This is the visible half skin of a 55 mm ball-shaped robot joint for children, used indoors; it carries handling and clamping loads only, since the pull on the couplings goes to a frame inside, and 200,000 are needed a year. Measured from the ball's centre, its rim faces the other half across a 0.4 mm seam, and a dust lip of 25.4 mm radius turns inside that rim. Two light rings sit opposite each other with axes 45° from the pole, each of 16.4 mm outer radius with its seat at height 20.4 mm along its axis and a skirt of 14.8 mm radius reaching down to 19.4 mm, and frame feet press outward behind each ring at height 19.3 mm.

The skin must look clean and locate two rings, so it is a glossy PC-ABS moulding with a 1.5 mm wall. Its inside radius of 26 mm clears the dust lip by 0.6 mm. Each opening is a stepped bore, 0.125 mm clear of the ring all round, with a 0.3 mm lead-in for the skirt. Behind the step the inside is flat at 19.3 mm. That leaves a 1.1 mm land, which ring and feet clamp between them, so the shell needs no screws or bosses.

The openings lean 45°, and their upper halves overhang the mould's pull. One slide for each forms that half and shuts off on the opening's edge, which keeps its line off the ball. About 7.7 mm of skin remains between the openings at the pole, and 3.7 mm between each opening and the rim. The rim's outer edge is broken by 0.15 mm.

The model, in CadQuery:

```python
"""Shell."""

import cadquery as cq

PORT_PLAY = 0.125
LEAD_IN = 0.3
BALL_R = 27.5
SEAM, SEAM_BREAK = 0.4, 0.15
PORT_LEAN = 45
SHELL_WALL = 1.5
SHELL_PAD = 19.3  # flat behind each opening, from the centre
RING_OUT = 16.4
RING_SEAT = 20.4
RING_SKIRT_R = 14.8


def port_planes(up=1):
    """The two openings of the upper half, or of the lower (up = -1): z outward along the opening's axis, x parallel to the rim's plane."""
    return [
        cq.Plane(
            cq.Location((0, 0, 0), (0, 1, 0), 90 - 90 * up)
            * cq.Location((0, 0, 0), (0, 0, 1), turn)
            * cq.Location((0, 0, 0), (1, 0, 0), PORT_LEAN)
        )
        for turn in (0, 180)
    ]


def port_opening(top=BALL_R):
    """The stepped seat of a light ring, with its lead-in."""
    bore = RING_SKIRT_R + PORT_PLAY
    return (
        cq.Workplane("XZ")
        .polyline([
            (0, SHELL_PAD), (bore, SHELL_PAD), (bore, RING_SEAT - LEAD_IN), (bore + LEAD_IN, RING_SEAT),
            (RING_OUT + PORT_PLAY, RING_SEAT), (RING_OUT + PORT_PLAY, top), (0, top),
        ])
        .close()
        .revolve(360, (0, 0, 0), (0, 1, 0))
    )


room = cq.Workplane("XY").sphere(BALL_R - SHELL_WALL)
for plane in port_planes():
    room = room.cut(cq.Workplane(plane).workplane(offset=SHELL_PAD).circle(BALL_R).extrude(BALL_R))

upper = cq.Workplane("XY", origin=(0, 0, SEAM / 2)).box(3 * BALL_R, 3 * BALL_R, 2 * BALL_R, centered=(True, True, False))
shell = (
    cq.Workplane("XY")
    .sphere(BALL_R)
    .intersect(upper)
    .faces("<Z").edges().chamfer(SEAM_BREAK)
    .cut(room)
)
for plane in port_planes():
    shell = shell.cut(cq.Workplane(obj=port_opening().val().moved(plane.location)))

result = shell
```
